- The spindle on which a handwheel's grip spins, and which also keeps the grip on.
- Handwheel: cast iron, with a blind M8 thread, 13 mm deep, square to a flat face.
- Grip: 63 mm long, 12.2 mm bore, 16 mm across at its outer end. It must turn freely with the spindle fully tightened.
- The hand pushes with up to 60 N, at worst at the outer end of the grip, and the push goes round with the handwheel, which is cranked both ways.
- It is tightened from the outer end, with thread lock.
- Coolant and oil.
- 400 a year.

The screw must be tight while the grip stays loose, so it needs a shoulder. The 12 mm spindle is 63.5 mm long and seats on the handwheel's face, which leaves the 63 mm grip half a millimetre of play. A head 15 mm across and 5 mm high retains it and stays within the width of the grip's 16 mm end.

The thread is M8, 11 mm long, so it can't bottom in the 13 mm hole before the shoulder seats. Its relief under the shoulder is 6.1 mm across, the weakest section. With 60 N at the outer end, 65 mm away, that sees 3.9 N m and about 170 MPa, which comes and goes with the push and reverses whenever the handwheel is cranked the other way. I therefore use 42CrMo4, not free-cutting steel.

It is turned from bar in one piece. A slot 1.6 mm wide across the head takes a screwdriver.

The part in build123d (millimetres):

```python
"""Grip screw."""

from build123d import *

PITCH = {5: 0.8, 6: 1, 8: 1.25, 10: 1.5, 12: 1.75}
EDGE = 0.5
SPINDLE_D, SPINDLE_L, SPINDLE_THREAD_L, SPINDLE_HEAD_D, SPINDLE_HEAD_H, DRIVER_SLOT = 12, 63.5, 11, 15, 5, 1.6
DOWN = (Align.CENTER, Align.CENTER, Align.MAX)


def stepped(z, *steps):
    """(r, z) outline of a shaft from z through (diameter, end) steps, with its outer corners chamfered."""
    points, sizes = [], [0, *(d for d, _ in steps), 0]
    for before, (d, end), after in zip(sizes, steps, sizes[2:]):
        a, b = (EDGE if d - other >= 4 * EDGE else (d - other) / 2 for other in (before, after))
        points += [(d / 2 - a, z), (d / 2, z + a)] if a > 0 else [(d / 2, z)]
        points += [(d / 2, end - b), (d / 2 - b, end)] if b > 0 else [(d / 2, end)]
        z = end
    return list(dict.fromkeys(points))


def turned(outside, inside=None, mode=Mode.ADD):
    """Revolves what lies between two outlines. A third number in a point is the radius of the arc that ends there."""
    points = outside + (inside or [(0, outside[0][1]), (0, outside[-1][1])])[::-1]
    with BuildSketch(Plane.XZ) as section:
        with BuildLine():
            for a, b in zip(points, points[1:] + points[:1]):
                RadiusArc(a[:2], b[:2], b[2]) if len(b) == 3 else Line(a[:2], b)
        make_face()
    revolve(section.sketch, Axis.Z, mode=mode)


def groove(d, root, z, width):
    turned([(d / 2 + 1, z), (d / 2 + 1, z + width)], [(root / 2, z), (root / 2, z + width)], Mode.SUBTRACT)


def relief(d, z, way, pitch=None):
    """The groove in which a thread ends at the shoulder z; the thread lies on the side `way`."""
    pitch = pitch or PITCH[d]
    width = max(2, 1.6 * pitch)
    return d, d - 1.5 * pitch, min(z, z + way * width), width


SPINDLE_END = SPINDLE_L + SPINDLE_HEAD_H
SPINDLE_OUT = stepped(-SPINDLE_THREAD_L, (8, 0), (SPINDLE_D, SPINDLE_L), (SPINDLE_HEAD_D, SPINDLE_END))

with BuildPart() as screw:
    turned(SPINDLE_OUT)
    groove(*relief(8, 0, -1))
    with Locations((0, 0, SPINDLE_END)):
        Box(SPINDLE_HEAD_D, DRIVER_SLOT, DRIVER_SLOT, align=DOWN, mode=Mode.SUBTRACT)

result = screw.part
```
